Between a welding torch's copper neck and its contact tip we need a piece that passes 350 A and lets out the shielding gas. The end face of the neck is the datum. The neck is a tube, 12 mm outside and 7 mm inside, threaded M12 × 1 over its last 12 mm; a ceramic washer round it ends 11 mm behind the datum. The tip has an M6 shank 6 mm long, and its shoulder must sit 28 mm ahead. A 4 mm wire liner runs through the middle to 22 mm, and the gas flows round it. A gas nozzle with a 21 mm bore surrounds everything. Tips are changed hot, often several times a day. We build 300 torches a year.

Current wants a firm metal face and not just threads. So the holder screws onto the neck until its flat floor sits hard on the tube's end, and the 350 A cross there. A 2 mm relief behind the floor lets the neck's thread run in fully. The rear edge stops 0.3 mm short of the washer, which therefore can't hold the faces apart.

I turn it from C360 brass, which conducts well enough over so short a way and cuts clean threads. It is 38.7 mm long and 16 mm across, which leaves 2.5 mm for gas inside the nozzle.

A 7 mm bore carries on the neck's gas way. Four cross holes of 2.5 mm let the gas out, 20 mm² against 26 mm² round the liner, two at 8 mm and two at 12 mm. The M6 thread is 9 mm deep. Flats 14 mm apart take a spanner, so changing a hot tip doesn't loosen the holder. They are only 5 mm long, so it must be a thin spanner, 4.5 mm at most; many of that size are thicker.

The model, in build123d:

```python
"""Tip holder. Z runs along the neck toward the tip; the neck's end face, the datum, lies at z = 98 (NECK_END)."""

import math
from functools import cache
from typing import NamedTuple
from build123d import *

X = Vector(1, 0, 0)
Y = Vector(0, 1, 0)
Z = Vector(0, 0, 1)
V = Vector
PITCH = {3: 0.5, 4: 0.7, 5: 0.8, 6: 1, 8: 1.25, 10: 1.5, 12: 1.75, 20: 2.5}  # ISO 261 coarse
DRILL_POINT = 140


class Holes(NamedTuple):
    """Equal holes: "drill", "tap" or "ream". The spots lie on the face that a screw head or the mating piece bears on."""
    name: str
    spots: list
    out: Vector
    d: float
    depth: float
    kind: str = "drill"
    through: bool = True
    sink: tuple = ()  # counterbore or spot face above the spots: diameter, height
    point: float = DRILL_POINT

    @property
    def core(self):
        return round(self.d - PITCH[self.d], 2) if self.kind == "tap" else self.d - 0.15 if self.kind == "ream" else self.d

    @property
    def drilled(self):
        return self.depth + (0 if self.through or self.kind == "drill" else 2.5 * PITCH[self.d] if self.kind == "tap" else 1)


def across(out):
    """The two directions across a face, the same for a face and for its opposite."""
    u = X if abs(out.X) < 1e-6 else Y if abs(out.Y) < 1e-6 else (Z - out * out.Z / out.dot(out)).normalized()
    v = out.cross(u).normalized()
    return u, v if v.X + v.Y + v.Z > 0 else -v


def on(at, out, x=None):
    return Plane(at, x_dir=x or across(out)[0], z_dir=out)


def outline(corners, grow=0):
    """A sketch through corners (x, y) or (x, y, radius)."""
    with BuildSketch() as sketch:
        turn = sum(a[0] * b[1] - a[1] * b[0] for a, b in zip(corners, [*corners[1:], corners[0]]))
        Polygon(*[c[:2] for c in (corners if turn > 0 else corners[::-1])], align=None)
        for x, y, *radius in corners:
            if radius:
                fillet(sketch.vertices().sort_by_distance((x, y, 0))[0], radius[0])
        if grow:
            offset(amount=grow)
    return sketch.sketch


def oblong(x0, x1, y0, y1, radius):
    return [(x0, y0, radius), (x1, y0, radius), (x1, y1, radius), (x0, y1, radius)]


def steps(start, *lengths):
    """One side of a turned profile as (radius, z), from (diameter, where it ends) or, for a cone, (diameter, where it ends, diameter there)."""
    points = []
    for d, end, *last in lengths:
        points += [p for p in ((d / 2, start), ((last or [d])[0] / 2, end)) if p not in points]
        start = end
    return points


def profile(outside, inside=None, edge=0.5):
    """The closed half section of a round piece, with its square outer corners chamfered."""
    ring = outside + (inside[::-1] if inside else [(0, outside[-1][1]), (0, outside[0][1])])
    points = []
    for before, here, after in zip(ring[-1:] + ring, ring, ring[1:] + ring[:1]):
        a, b = V(here) - V(before), V(after) - V(here)
        if edge and here[0] and a.normalized().cross(b.normalized()).Z > 0.99:
            c = min(edge, 0.4 * a.length, 0.4 * b.length)
            points += [(round(p.X, 3), round(p.Y, 3)) for p in (V(here) - a.normalized() * c, V(here) + b.normalized() * c)]
        else:
            points.append(here)
    return points


def spun(points, plane=Plane.XY, mode=Mode.ADD):
    """Revolves a half section (radius, z) about the plane's normal."""
    revolve(Plane(plane.origin, plane.x_dir, -plane.y_dir) * outline(points), Axis(plane.origin, plane.z_dir), mode=mode)


def block(x0, x1, y0, y1, z0, z1, mode=Mode.ADD):
    with Locations((x0, y0, z0)):
        Box(x1 - x0, y1 - y0, z1 - z0, align=Align.MIN, mode=mode)


def cutters(f):
    """What a seat or a set of holes takes away."""
    with BuildPart(mode=Mode.PRIVATE) as cutter:
        if isinstance(f, Holes):
            tip = 0 if f.through else f.core / 2 / math.tan(math.radians(f.point / 2))
            side = steps(-f.drilled, *[(f.core, -f.depth)] * (f.drilled > f.depth and f.kind == "tap"), (f.d, 0), *[f.sink] * bool(f.sink))
            spun([(0, -f.drilled - tip), *side, (0, side[-1][1])])
        elif isinstance(f.size, tuple):
            w, h, r = f.size
            extrude(outline(oblong(-w / 2, w / 2, -h / 2, h / 2, r)), f.height, dir=Z)
        else:
            lead_in = [(f.size, f.mouth - f.lead), (f.size, f.mouth, f.size + 2 * f.lead)] if f.mouth else [(f.size, f.height)]
            spun(profile(steps(0, *lead_in), edge=0))
    return [cutter.solid().moved(on(p, f.out).location) for p in (f.spots if isinstance(f, Holes) else [f.at])]


def machine(features):
    """Cuts seats and holes into the piece that is being built."""
    for f in features:
        add(cutters(f), clean=f is features[-1], mode=Mode.SUBTRACT)


NECK_D = 12
NECK_END = 98
JACKET_END = 82
HOLDER_FROM = JACKET_END + 5.3
HOLDER_RELIEF, HOLDER_BORE, HOLDER_FLATS = (NECK_D + 0.2, NECK_END - 2, NECK_END), (7, 113), (14, 99, 104)  # each a size, and where it lies
TIP_HOLDER = profile(steps(HOLDER_FROM, (16, 113), (16, 119, 11), (11, 126)), steps(HOLDER_FROM, (5, 117), (6, 126)), 0.3)
GAS_HOLES = [Holes("gas holes", [way * 8 + Z * z], way, 2.5, 16) for way, z in ((X, 106), (Y, 110))]


@cache
def make_tip_holder():
    with BuildPart() as holder:
        spun(TIP_HOLDER)
        spun(profile(steps(HOLDER_FROM, (NECK_D, HOLDER_RELIEF[1]), (HOLDER_RELIEF[0], NECK_END)), edge=0), mode=Mode.SUBTRACT)
        for way in (-1, 1):
            block(*sorted((way * HOLDER_FLATS[0] / 2, way * 9)), -8, 8, *HOLDER_FLATS[1:], Mode.SUBTRACT)
        machine([Holes("bore", [Z * HOLDER_FROM], -Z, HOLDER_BORE[0], HOLDER_BORE[1] - HOLDER_FROM, through=False), *GAS_HOLES])
    return holder.part


result = make_tip_holder()
```
